This circuit board carries distance sensors above the battery of a small quadcopter and holds the battery down. From its centre, with the nose at -x, two rows of ten 0.5 mm square pins at 2 mm pitch pass through at y = ±11; their sockets on top have tails out to y = ±13. Four small upright boards, 11 mm wide and 0.8 mm thick, stand 15.2 mm from the centre, facing ahead, aft, left and right. Each has two pegs 1.3 × 0.8 mm and 0.7 mm long, 9.7 mm apart, which must not touch the battery underneath. One more sensor, 2.5 × 4.9 mm, lies at x = 5.5. The battery pushes up with about 5 N. Rotors of 22.5 mm radius turn just above, about axes at x and y = ±32.5. Make 3,000 a year.

Pins, sockets and sensors all need copper, so this is an etched and routed FR4 board.

At 0.8 mm thick it is deeper than the 0.7 mm pegs, but only by 0.1 mm, which is too little to keep them off the battery's foil. Laminate may come 10% thin, at 0.72 mm, and a peg may be routed 0.1 mm long, at 0.8 mm, so that it stands out by 0.08 mm. So the designer of the upright boards is asked to shorten the pegs to 0.5 mm. Routed 0.1 mm long, at 0.6 mm, they still end 0.12 mm inside the thinnest deck. If the whole 5 N acted midway between the pin rows, the moment would be 5 × 22 / 4 = 27.5 N mm. Over 33.8 × 0.8² / 6 = 3.6 mm³ that is 7.6 MPa, which is small for the laminate.

The outline is a cross, 33.8 mm each way. Each tab reaches 16.9 mm from the centre, just past the upright board it carries. The corners between tabs are cut back, which saves weight and keeps the board more than 28 mm from the rotor axes.

The peg holes are 1.8 mm. A 1.3 × 0.8 mm peg measures 1.53 mm across its corners, so a 1.55 mm hole would leave only 0.02 mm. That is too tight: with 0.1 mm on the routed width and 10% on the laminate, a peg can measure 1.65 mm across, and a plated hole can come 0.08 mm small, which would make it 1.47 mm. At their smallest, 1.72 mm, the 1.8 mm holes still take the largest peg, and 0.65 mm of board is left beside them. A peg of normal size has about 0.2 mm of play each way, which matters little to a distance sensor. The model leaves out the upright boards and their pegs. The pin holes are 1 mm. There is a window on each side of the nose, and all outline corners have a 1 mm radius for the router.

The part in CadQuery (millimetres):

```python
"""Range deck."""

import cadquery as cq

ROUTER_R = 1
PIN_PITCH = 2
PIN_COUNT = 10
PIN_ROW = 11
PIN_HOLE = 1
PIN_XS = [(n - (PIN_COUNT - 1) / 2) * PIN_PITCH for n in range(PIN_COUNT)]
ROW_W = 2
DECK_T = 0.8
RANGE_REACH, RANGE_TAB, RANGE_NECK, RANGE_CORNER = 16.9, 6.4, 13.6, (10.9, 14)
RANGE_WINDOW = [(-12.2, 3.2), (-6.5, 4.4), (-6.5, 7.8), (-9.6, 7.8), (-12.2, 5.3)]  # one on each side of the nose
UPRIGHT_AT = 15.2
UPRIGHT_W = 11
PEG_W = 1.3
PEG_HOLE = 1.8  # plated; clears the corners of the largest peg
PEG_SPAN = UPRIGHT_W - PEG_W


def pin_places():
    return [(x, side * PIN_ROW) for side in (-1, 1) for x in PIN_XS]


def peg_places():
    places = [(x, y) for x in (-UPRIGHT_AT, UPRIGHT_AT) for y in (-PEG_SPAN / 2, PEG_SPAN / 2)]
    return places + [(y, x) for x, y in places]


quarter = [(RANGE_REACH, RANGE_TAB), (RANGE_NECK, RANGE_TAB), (RANGE_CORNER[0], PIN_ROW - ROW_W), RANGE_CORNER, (RANGE_TAB, RANGE_REACH)]
half = quarter + [(-x, y) for x, y in quarter[::-1]]
deck = (
    cq.Workplane("XY")
    .polyline(half + [(-x, -y) for x, y in half]).close()
    .polyline(RANGE_WINDOW).close()
    .polyline([(x, -y) for x, y in RANGE_WINDOW]).close()
    .extrude(DECK_T)
    .edges("|Z").fillet(ROUTER_R)
    .faces(">Z").workplane(origin=(0, 0, 0))
    .pushPoints(pin_places()).hole(PIN_HOLE)
    .pushPoints(peg_places()).hole(PEG_HOLE)
)

result = deck
```
